One end of an aluminium link hooks under the nose of a bogie and rubs there as the vehicle takes a curve. Design the pad between them.

Datum: the nose's flat underside, on the axis about which the link turns. The link's lip lies 8.05 mm below that face and is 20 mm wide. Springs press it up toward the nose with less than 20 N. In a curve the link turns by up to 15° each way, and the pad draws about 7 mm away from the hook's inner wall. On the straight that wall stands 21 mm from the axis. The nose has M3 threads 12 mm from the axis on either side, across the link.

No grease, please: this is a clean room, and nobody will reach the spot between services. One pad per vehicle, 400 a year.

Light load, slow rubbing and no grease point to acetal, which slides well on aluminium when dry. At 400 a year the pad is turned from bar, with no mould.

It is round because the link turns about its axis: at 40 mm diameter it keeps 1 mm from the hook's wall at any angle. In a curve it only moves further away. The thickness of 8 mm leaves the lip 0.05 mm of play, which the springs take up.

The two M3 screws sit 12 mm from the axis, partly under the 20 mm lip. Their heads are therefore sunk in 6.5 mm bores, 4 mm deep, which puts a 3 mm cap head 1 mm below the rubbing face. As much acetal, 4 mm, remains under the heads to be clamped.

A 0.5 mm chamfer round the rubbing face keeps its edge from scraping on the lip.

The model, in OpenSCAD:

```openscad
// Slide disc, with its rubbing face down. Origin in the middle of that face; the nose's underside, the brief's datum, is at z = DISC_T.

$fn = 96;

CLEAR_3 = 3.4;  // clearance hole for M3
HEAD_D = 6.5;
CHAMFER = 0.5;
DISC_D = 40;
DISC_T = 8;
DISC_SCREW_Y = 12;
DISC_SINK = 4;

eps = 0.01;

// Screw hole up through the disc, with the head sunk into the underside.
module counterbored(d, depth, head_d, head_depth) {
    translate([0, 0, -eps]) {
        cylinder(d = d, h = depth + 2 * eps);
        cylinder(d = head_d, h = head_depth + eps);
    }
}

difference() {
    rotate_extrude()
        polygon([
            [0, 0],
            [DISC_D / 2 - CHAMFER, 0],
            [DISC_D / 2, CHAMFER],
            [DISC_D / 2, DISC_T],
            [0, DISC_T]
        ]);

    for (y = [-DISC_SCREW_Y, DISC_SCREW_Y])
        translate([0, y, 0])
            counterbored(CLEAR_3, DISC_T, HEAD_D, DISC_SINK);
}
```
